A robot's tool shaft telescopes: a splined shaft slides in a nut, and the nut must be joined to a carbon tube below it. This part makes that joint. Datum: the nut's middle, heights along the shaft.

- Nut: 23 mm across, 40 mm long, with a key 3.5 mm wide standing 1.5 mm proud. Its grease way opens 90° from the key, at height 0, for an M4 nipple.
- Above the nut: a snap ring in a 23.7 × 1.1 mm groove.
- Below the nut: a steel ring, 22.8 × 1.9 mm, which a buffer strikes at full stroke.
- Carbon tube: 25 mm outside, 22 mm bore. A guide on the shaft's end runs in it. At full stroke the guide's top is at −32 and must still be inside the tube.
- A 30 mm buffer strikes the upper end when the shaft closes.
- Air must get out as the shaft slides.
- Torque up to 51 N m, reversing.
- 300 a year.

The guide decides the length. The tube has to reach past −32, so its seat runs 47 mm up into the sleeve. The tube then ends at −28 and still covers the guide by 4 mm. That long seat also makes bonding easy: 51 N m over 46 mm of joint is about 1.1 MPa of shear.

The sleeve is turned from 6061 tube, 30 mm across and 98 mm long. It is as wide as the buffer, which so meets the whole end face. The nut's bore is 0.02 mm under size for a press fit and ends on a step of about 0.5 mm that the steel ring lies on. The snap ring closes the other side. It must also hold the buffer's blow, which comes from below and drives steel ring and nut up against it.

The keyway is broached right through, because a blind one could not be broached. It leaves 1.8 mm of wall. Between tube and nut a 2.5 mm vent lets the shaft breathe, on the side away from the key.

CAD program (CadQuery, mm):

```python
"""Sleeve. z = 0 is its foot; the nut's middle, the brief's datum, is at z = 74."""

import cadquery as cq

LEAD_IN = 0.5
GLUE_GAP = 0.1
PIN_GRIP = 0.02  # the nut's seat is this much under the nut
TUBE_D = 25
TUBE_BORE = 22
SLEEVE_D, SLEEVE_L, NIPPLE_AT = 30, 98, 74
SLEEVE_GLUED = 47  # the tube reaches so far into the sleeve that the guide is still inside it at full stroke
VENT_D, VENT_AT = 2.5, 49.5  # the tube breathes past the guide and through the sleeve
SPLINE_NUT = (23, 40)
NUT_KEY, NUT_KEYWAYS = (3.5, 20), (2, 1.7)  # depths in nut and sleeve
NUT_FOOT, NUT_TOP = NIPPLE_AT - SPLINE_NUT[1] / 2, NIPPLE_AT + SPLINE_NUT[1] / 2  # from the sleeve's foot
STOP_RING = (15.5, 22.8, 1.9)  # under the nut; it keeps the lower buffer off the nut's seal
SNAP_GROOVE = (23.7, 1.1)

NIPPLE_ANGLE, VENT_ANGLE = 90, 180  # from the nut's key
SLEEVE_KEYWAY = SPLINE_NUT[0] / 2 + NUT_KEYWAYS[1]


def nut_seat():
    """From the sleeve's top down to the step that the stop ring lies on."""
    seat, step = (SPLINE_NUT[0] - PIN_GRIP) / 2, NUT_FOOT - STOP_RING[2]
    return [(seat + LEAD_IN, SLEEVE_L), (seat, SLEEVE_L - LEAD_IN), (seat, step), (TUBE_BORE / 2, step)]


outer, bore, seat = SLEEVE_D / 2, TUBE_BORE / 2, (TUBE_D + GLUE_GAP) / 2
sleeve = (
    cq.Workplane("XZ")
    .polyline([(seat + 0.3, 0), (outer - LEAD_IN, 0), (outer, LEAD_IN), (outer, SLEEVE_L - LEAD_IN), (outer - LEAD_IN, SLEEVE_L), *nut_seat(),
               (bore, SLEEVE_GLUED), (seat, SLEEVE_GLUED), (seat, 0.3)])
    .close()
    .revolve(360, (0, 0, 0), (0, 1, 0))
)
sleeve = sleeve.cut(cq.Workplane("XY", origin=(0, 0, NUT_TOP)).circle(SNAP_GROOVE[0] / 2).extrude(SNAP_GROOVE[1]))
sleeve = sleeve.cut(cq.Workplane("XY").box(SLEEVE_KEYWAY, NUT_KEY[0], SLEEVE_L, centered=(False, True, False)))
for d, z, angle in ((4, NIPPLE_AT, NIPPLE_ANGLE), (VENT_D, VENT_AT, VENT_ANGLE)):
    drill = cq.Workplane("YZ", origin=(0, 0, z)).circle(d / 2).extrude(SLEEVE_D)
    sleeve = sleeve.cut(drill.rotate((0, 0, 0), (0, 0, 1), angle))

result = sleeve
```
